The suction blower of a robot vacuum stands on a duct, and air must not leak in between them. The blower's inlet is a 32 mm hole in a flat face; the duct's roof below has a 34 mm hole on the same axis. Three screws hold the blower on bosses so that 2 mm stays open between the two faces. Both are flat out to a diameter of about 58 mm. Suction may reach 6 kPa by the blower's rating, and the rotor spins at 20,000 rpm, which people will hear if its vibration gets into the housing. The joint is closed once at assembly. We need 300,000 a year.

Sealing a constant gap is a job for soft foam, which itself passes on hardly any vibration. What goes through the three screws it can't stop. The screws' bosses set the height, so the seal carries no weight: a 3 mm sheet is squeezed to 2 mm, by a third, which takes up the scatter of both parts.

The ring is 36 mm inside and 50 mm outside. Its hole is 2 mm larger than the duct's, so if it is glued on up to 1 mm off centre, it still leaves the air stream free. A band of 7 mm is wide enough to stay flat while it is handled and glued, and ends well inside the flat faces.

At 6 kPa the suction pulls the blower down with 0.006 x 1018 mm² = 6 N, onto its bosses, so the joint can't open under power. The ring is cut from the roll with a steel-rule die.

CAD program (build123d, mm):

```python
"""Fan gasket."""

import math
from build123d import *

GASKET_T = 3
FAN_INLET = 32
ADD = Mode.ADD
CUT = Mode.SUBTRACT
AXIS = [(0, 0)]


def tan(angle):
    return math.tan(math.radians(angle))


def rods(places, diameter, start, end, draft=0, mode=ADD, on=Plane.XY):
    """Round bosses, pins or holes; with draft they narrow from start to end."""
    length, way = abs(end - start), on.z_dir * math.copysign(1, end - start)
    planes = [Plane(on.from_local_coords((x, y, start)), z_dir=way) for x, y in places]
    add([Solid.make_cone(diameter / 2, diameter / 2 - length * tan(draft), length, p) if draft else Solid.make_cylinder(diameter / 2, length, p) for p in planes], mode=mode)


with BuildPart() as gasket:
    rods(AXIS, FAN_INLET + 18, 0, GASKET_T)
    rods(AXIS, FAN_INLET + 4, 0, GASKET_T, mode=CUT)

result = gasket.part
```
